The electronics in a spraying drone's nose need a removable lid that also carries a lidar. From the middle of the lid's rear edge, in the rim's plane, the tray below has a flange 224 mm wide that runs 147 mm forward and then narrows to 112 mm at 225 mm, with a foam gasket squeezed to 1.35 mm; four 3.5 mm screws come up through hard stops that stand above that plane: two 33 mm up, 92 mm either side at 19 mm forward, and two 23 mm up, 86 mm either side at 120 mm. The lidar (80 mm across, 290 g) needs a seat parallel to that plane, 81 mm up and 160 mm forward, with three M3 screws on a 60 mm circle, one pointing rearward, and a way through for its lead. Sun, chemicals and hosing to IP65 are normal; 2,000 a year.

The lidar's height shapes the lid. A full-height box would be mostly empty, so a low wedge covers the tray and a round turret, 88 mm across at the top, lifts the lidar clear of it. The turret widens downward and the walls lean inward, so the lid leaves the mould in one straight draw.

ASA stands sun without painting. The walls are 2.5 mm, though the slopes that rise to the roof vary from 2.2 to 3.5 mm, with inside corners rounded where they meet the roof.

Four 7 mm bosses reach down from the roof and land on the tray's stops, 33 mm above the rim's plane at the rear and 23 mm above it in front. The screws therefore tighten on solid plastic and the gasket's squeeze stays as set. Their holes are blind, so the roof has no leaks at the screws.

The lidar's seat must be flat to seal. I put the gate in its centre and afterwards drill a 20 mm hole there, which removes the sprue and lets the lead through.

CAD program (CadQuery, mm):

```python
"""Nose cover. The rim's plane is z = 0, with z up; forward is -y, and the middle of the rear edge lies at y = -248."""

import math
import cadquery as cq

SKIN = 2.5  # wall of covers and cases
COVE = 1.5
CLEAR = {3: 3.4, 4: 4.5, 5: 5.5, 6: 6.6}
PILOT = {2.9: 2.3, 3.5: 2.8, 4.2: 3.3}  # for thread-forming screws
COVER = [(0, -248, 112, -395, 56, -473), (7, -249, 111, -394, 55, -471), (35, -252, 104, -368, 48, -428), (62, -258, 86, -318, 40, -350)]
NOSE_SCREWS = [(s * x, y, z) for s in (-1, 1) for x, y, z in ((92, -267, 33), (86, -368, 23))]  # z: above the cover's rim
LIDAR_Y = -408
LIDAR_Z = 81
LIDAR_SCREW_R = 30
TURRET_D = 88
Z = cq.Vector(0, 0, 1)


def tan(degrees):
    return math.tan(math.radians(degrees))


def inset(corners, wall):
    """The same outline, one wall further in."""
    moved = []
    for k, here in enumerate(corners):
        a = (here - corners[k - 1]).normalized()
        b = (corners[(k + 1) % len(corners)] - here).normalized()
        moved.append(here + Z.cross(a + b) * (wall / (1 + a.dot(b))))
    return moved


def peg(d, height, draft=0):
    """A round boss or hole, d across at its foot; it narrows by the draft toward its top, or widens if that is negative."""
    return cq.Workplane(obj=cq.Solid.makeCone(d / 2, d / 2 - height * tan(draft), height))


def blended(a, b, radius=COVE):
    """Two solids as one, with a fillet where they meet."""
    shells = [shape.val().Shells()[0] for shape in (a, b)]

    def shared(edge):
        middle = cq.Vertex.makeVertex(*edge.positionAt(0.5).toTuple())
        return all(shell.distance(middle) < 0.001 for shell in shells)

    return a.union(b).edges().filter(shared).fillet(radius)


def nose_plan(row, z, wall=0):
    _, rear, half, cheek, face, front = row
    points = [(half, rear), (-half, rear), (-half, cheek), (-face, front), (face, front), (half, cheek)]
    corners = inset([cq.Vector(x, y, z) for x, y in points], wall)

    def at_cheek(vertex):
        return abs(vertex.Y - corners[2].y) < 0.001

    plan = cq.Wire.makePolygon(corners, close=True)
    plan = plan.fillet2D(10 - wall, [v for v in plan.Vertices() if not at_cheek(v)])
    return plan.fillet2D(14 - wall, [v for v in plan.Vertices() if at_cheek(v)])


def cover_body(wall=0):
    """A faceted wedge that ends in a beak, with the lidar's turret on its slope."""
    plans = [nose_plan(row, row[0] - drop * wall, wall) for row, drop in zip(COVER, (0.4, 0.5, 0.6, 1))]
    wedge = cq.Workplane(obj=cq.Solid.makeLoft(plans, True))
    r = TURRET_D / 2 - wall
    turret = (
        cq.Workplane("XZ", origin=(0, LIDAR_Y, 0))
        .polyline([(0, 2), (r + 4, 2), (r, LIDAR_Z - wall), (0, LIDAR_Z - wall)])
        .close()
        .revolve(360, (0, 0, 0), (0, 1, 0))
        .faces(">Z")
        .edges()
        .fillet(3.5 - wall)
    )
    if wall:
        return wedge.faces(">Z").edges().fillet(COVE).union(turret)
    return blended(wedge, turret)


def cover_moulding():
    room = cover_body(SKIN)
    boss = peg(7, 40, -0.6).cut(peg(PILOT[3.5] + 0.1, 40, 0.6))
    for spot in NOSE_SCREWS:
        room = room.cut(boss.translate(spot))
    lidar_screws = (
        cq.Workplane("XY", origin=(0, LIDAR_Y, LIDAR_Z + 1))
        .polarArray(LIDAR_SCREW_R, 90, 360, 3)
        .circle(CLEAR[3] / 2)
        .extrude(-5)
    )
    return cover_body().cut(room).cut(lidar_screws)


blank = cover_moulding()

# for the lidar's lead; drilling it takes the sprue out of the lidar's seat
lidar_port = cq.Workplane("XY", origin=(0, LIDAR_Y, LIDAR_Z + 1)).circle(20 / 2).extrude(-(SKIN + 2))

result = blank.cut(lidar_port)
```
